- Carries a sliding carriage along a steel track in a dry room, a few strokes a week.
- Datum: the carriage's side face. From it a fixed steel pin, 4.8 mm in diameter, stands out 6.6 mm and ends in a head 8 mm across and 1 mm thick.
- The track's wall is 8.5 mm from that face. Floor and upper rail are 13.5 mm apart, and the floor turns up into the wall with a 1.2 mm inside radius.
- The rail covers the outer 4.5 mm next to the wall.
- Radial load up to 100 N. It must turn easily without grease.
- 20,000 a year.

Running dry on a steel pin at low speed suits acetal, and 20,000 a year suits moulding. No separate bearing is needed: on 6.2 mm of pin, 100 N gives 100 / (4.8 x 6.2) = 3.4 MPa.

The diameter is 13 mm, which leaves 0.5 mm between floor and rail so the roller touches only one of them at a time. The bore is 5 mm, 0.2 over the pin. A width of 7.8 mm uses the space up to the wall and still leaves end play.

The pin's head would otherwise stick out toward the wall, so it sits in a recess 8.5 mm across and 1.6 deep. The outer rim has a 0.75 mm chamfer. Without it, the corner would climb the radius where floor meets wall. The 4 mm wall between bore and tread is even round the pin.

The part in CadQuery (millimetres):

```python
"""Roller."""

import cadquery as cq

ROLLER_D = 13
ROLLER_W = 7.8
ROLLER_BORE = 5
ROLLER_EDGE = 0.75
ROLLER_RECESS = (8.5, 1.6)

roller = (
    cq.Workplane("XY")
    .circle(ROLLER_D / 2)
    .extrude(ROLLER_W)
    .faces(">Z")
    .chamfer(ROLLER_EDGE)
    .faces(">Z")
    .workplane()
    .cboreHole(ROLLER_BORE, ROLLER_RECESS[0], ROLLER_RECESS[1])
)

result = roller
```
